This piece closes the outer end of a joint drive and carries its brake and rear shaft bearing. Heights are from the motor housing's end face.

- Housing: register bore 73 mm, 2.3 deep; six M3 screws on a 78 mm circle.
- Stator: 70 mm across, up to 3 mm. Windings and sensor board: 66 mm, up to 9.2.
- Air gap to the rotor: 0.6 mm.
- Brake: 56 mm across, bore 20, from 10 to 24.5 mm; three M3 threads in its outer face on a 44 mm circle; 1.3 N m.
- Bearing: 8 × 16 × 5, from 19 to 24 mm, with a 0.5 mm shim behind it.
- Brake's release, at 13 mm: a 60 mm ring with a 4 mm thick lever, swinging 15° either way. Leads up to 3 mm leave opposite.
- An outer shell rests at 20.5 mm, held by four M3 screws on a 66 mm circle. Its bores: 85.4 mm up to 6.2 mm, 73 up to 20.5, 60.2 beyond.
- 240 a year.

The rear bearing must run true to the stator, as the air gap is only 0.6 mm. So I turn the piece from 6061 bar and cut the 72.94 mm spigot and the bearing seat in one grip. At 240 a year a casting would still need both machined.

The shape steps inward with the parts inside. A 4 mm flange takes the housing's screws. A bell with a 2 mm wall clears the windings and the release ring, and a smaller turret houses the brake.

One central boss does two jobs. Its outside, 19.96 mm, centres the brake's bore; its inside holds the bearing. That leaves a wall of about 2 mm and saves the length of a separate bearing seat.

The turret's 2.5 mm end wall has three clear holes for the brake's screws. The bell's 4.5 mm roof is tapped for the outer shell.

A 12 mm notch lets the leads out. Opposite it, a 25 × 5 mm slot clears the lever, which sweeps about 23 mm at the wall.

CAD program (CadQuery, mm):

```python
"""Motor cover. z runs outward along the shaft, and the motor housing's end face lies at z = 68."""

import math
import cadquery as cq

CLEAR = {2: 2.4, 3: 3.4, 4: 4.5, 5: 5.5, 6: 6.6, 8: 9}
LEAD = 0.5  # chamfer of the flange's rim and of the mouth of the turret's bore

DRIVE_R = 42
MOTOR_TOP = 68
STATOR_D = 70
STACK = 10
STACK_Z = 61
COIL_ROOM = 68
SPIGOT_D = 73
SPIGOT_L = 2
BRAKE = (20, 56, 14.5)
BRAKE_Z = 78
RELEASE_Z = BRAKE_Z + 3
LEVER_SLOT = (25, 5)
FLANGE_TOP, BELL_R, BELL_ROOF, BELL_TOP = 72, 36, 84, 88.5
TURRET_R, TURRET_BORE, TURRET_ROOF, TURRET_TOP = 29.8, BRAKE[1] + 0.4, BRAKE_Z + BRAKE[2], 95  # the brake's housing is the middle of the drive's end
REAR_BEARING, END_SHIM = (8, 16, 5), (13, 15.8, 0.5)  # 688ZZ; the shim is chosen for 0.02 to 0.05 of end play, and takes the shaft's outward thrust
REAR_BEARING_Z, REAR_BOSS_R = TURRET_ROOF - END_SHIM[2] - REAR_BEARING[2], BRAKE[0] / 2 - 0.02
LEAD_NOTCH, LEAD_NOTCH_Y = 12, TURRET_R + 0.5  # way out for the leads of motor and brake
MOTOR_SCREWS, BRAKE_SCREWS = (39, 0, 360, 6), (22, 90, 360, 3)  # radius, start, angle, count
CAP_R = 38.5
CAP_SCREW_R = 33
CAP_SCREWS = (CAP_SCREW_R, 45, 360, 4)
STATOR_ROOM, REAR_SEAT = STATOR_D + 0.4, REAR_BEARING[1] - 0.01
MOTOR_COVER = [(STATOR_ROOM / 2, MOTOR_TOP - SPIGOT_L, 0.3), (SPIGOT_D / 2 - 0.03, MOTOR_TOP - SPIGOT_L, 0.3), (SPIGOT_D / 2 - 0.03, MOTOR_TOP),
               (DRIVE_R, MOTOR_TOP, LEAD), (DRIVE_R, FLANGE_TOP, 0.3), (BELL_R, FLANGE_TOP), (BELL_R, BELL_TOP, 1), (TURRET_R, BELL_TOP),
               (TURRET_R, TURRET_TOP, 1.5), (0, TURRET_TOP), (0, TURRET_ROOF + 0.5), (END_SHIM[0] / 2, TURRET_ROOF + 0.5), (END_SHIM[0] / 2, TURRET_ROOF),
               (REAR_SEAT / 2, TURRET_ROOF), (REAR_SEAT / 2, REAR_BEARING_Z, 0.3), (TURRET_BORE / 2, REAR_BEARING_Z), (TURRET_BORE / 2, BELL_ROOF, LEAD),
               (COIL_ROOM / 2, BELL_ROOF), (COIL_ROOM / 2, STACK_Z + STACK + 0.1), (STATOR_ROOM / 2, STACK_Z + STACK + 0.1)]


def chamfered(outline):
    """The corners of a turned outline, with each chamfer as its two ends."""
    corners = []
    for k, (r, z, *size) in enumerate(outline):
        if not size:
            corners.append((r, z))
            continue
        for other in (outline[k - 1], outline[(k + 1) % len(outline)]):
            step = size[0] / math.dist((r, z), other[:2])
            corners.append((r + (other[0] - r) * step, z + (other[1] - z) * step))
    return corners


cover = cq.Workplane("XZ").polyline(chamfered(MOTOR_COVER)).close().revolve(360, (0, 0, 0), (0, 1, 0))

# the brake sits on the bearing's boss
brake_room = (
    cq.Workplane("XY", origin=(0, 0, REAR_BEARING_Z))
    .circle(TURRET_BORE / 2)
    .circle(REAR_BOSS_R)
    .extrude(TURRET_ROOF - REAR_BEARING_Z)
)
lead_notch = (
    cq.Workplane("XY", origin=(0, LEAD_NOTCH_Y + BELL_R / 2, BELL_TOP))
    .slot2D(BELL_R, LEAD_NOTCH, 90)
    .extrude(FLANGE_TOP + 1 - BELL_TOP)
)
lever_slot = (
    cq.Workplane("XZ", origin=(0, -REAR_BOSS_R - 1, RELEASE_Z))
    .slot2D(*LEVER_SLOT)
    .extrude(CAP_R)
)
cover = cover.cut(brake_room).cut(lead_notch).cut(lever_slot)

motor_holes = (
    cq.Workplane("XY", origin=(0, 0, MOTOR_TOP))
    .polarArray(*MOTOR_SCREWS)
    .circle(CLEAR[3] / 2)
    .extrude(FLANGE_TOP - MOTOR_TOP)
)
cap_holes = (
    cq.Workplane("XY", origin=(0, 0, BELL_ROOF))
    .polarArray(*CAP_SCREWS)
    .circle(3 / 2)
    .extrude(BELL_TOP - BELL_ROOF)
)
brake_holes = (
    cq.Workplane("XY", origin=(0, 0, TURRET_ROOF))
    .polarArray(*BRAKE_SCREWS)
    .circle(CLEAR[3] / 2)
    .extrude(TURRET_TOP - TURRET_ROOF)
)

result = cover.cut(motor_holes).cut(cap_holes).cut(brake_holes)
```
